Two rails, one in front and one at the rear, tie the posts of a machine guard together at the roof, which makes 240 a year. Each fits between post faces 1080 mm apart, where an M8 screw head is held behind the 2.2 mm lips of a slot on the rail's axis and can be turned through the post. Pane holders and hammer nuts for 8.2 mm slot mouths grip the rail, at these distances from its left end: 140 and 940 on the side facing the roof pane, 170 and 910 under the rear rail, and 70, 520, 662.5 and 1002.5 under the front one, which bears the most, about 70 N from a touch-screen box, part of the front pane and half the roof pane.

Holders grip this rail from below and from the side, at different places in front and at the rear. A 30 x 30 profile with a slot in each face takes them all without a drilled hole, so one part serves both positions.

It is sawn to 1080 mm from 6063-T6 and anodised. The only machining is an M8 thread, 24 deep, in the core at each end. The core is 6.8 mm, the tapping size. A 20 mm screw loses 2.2 mm in the post's lip and has nearly 18 mm in the rail.

The section is stiff enough for the screen. With a second moment of about 39 000 mm⁴, 70 N at mid-span bends it by 70 × 1080³ / (48 × 70 000 × 39 000) = 0.7 mm, and the real load sits nearer one end.

CAD program (OpenSCAD, mm):

```openscad
// Roof cross rail.

$fn = 96;

HALF_W = 600;
PROFILE = 30;
POST_W = 60;
GUARD_X = HALF_W - POST_W;
// slot B8
SLOT_MOUTH = 8.2;
SLOT_LIP = 2.2;
SLOT_W = 16.5;
SLOT_DEPTH = 9;

length = 2 * GUARD_X;
eps = 0.01;

module bore(diameter, z0, z1) {
    translate([0, 0, z0])
        cylinder(d = diameter, h = z1 - z0);
}

// One slot, open towards +y, with its mouth at y = 0.
module slot() {
    half = [
        [SLOT_MOUTH / 2, eps],
        [SLOT_MOUTH / 2, -SLOT_LIP],
        [SLOT_W / 2, -SLOT_LIP],
        [SLOT_W / 2, -4.2],
        [3.45, -SLOT_DEPTH]
    ];
    polygon(concat(
        [for (p = half) [-p[0], p[1]]],
        [for (i = [len(half) - 1 : -1 : 0]) half[i]]
    ));
}

// 30 x 30 with four slots.
module profile_section() {
    difference() {
        offset(r = 2)
            square(PROFILE - 2 * 2, center = true);
        for (turn = [0 : 90 : 270])
            rotate(turn)
                translate([0, PROFILE / 2])
                    slot();
        circle(3.4);
    }
}

difference() {
    linear_extrude(length)
        profile_section();
    bore(8, -eps, 24);
    bore(8, length - 24, length + eps);
}
```
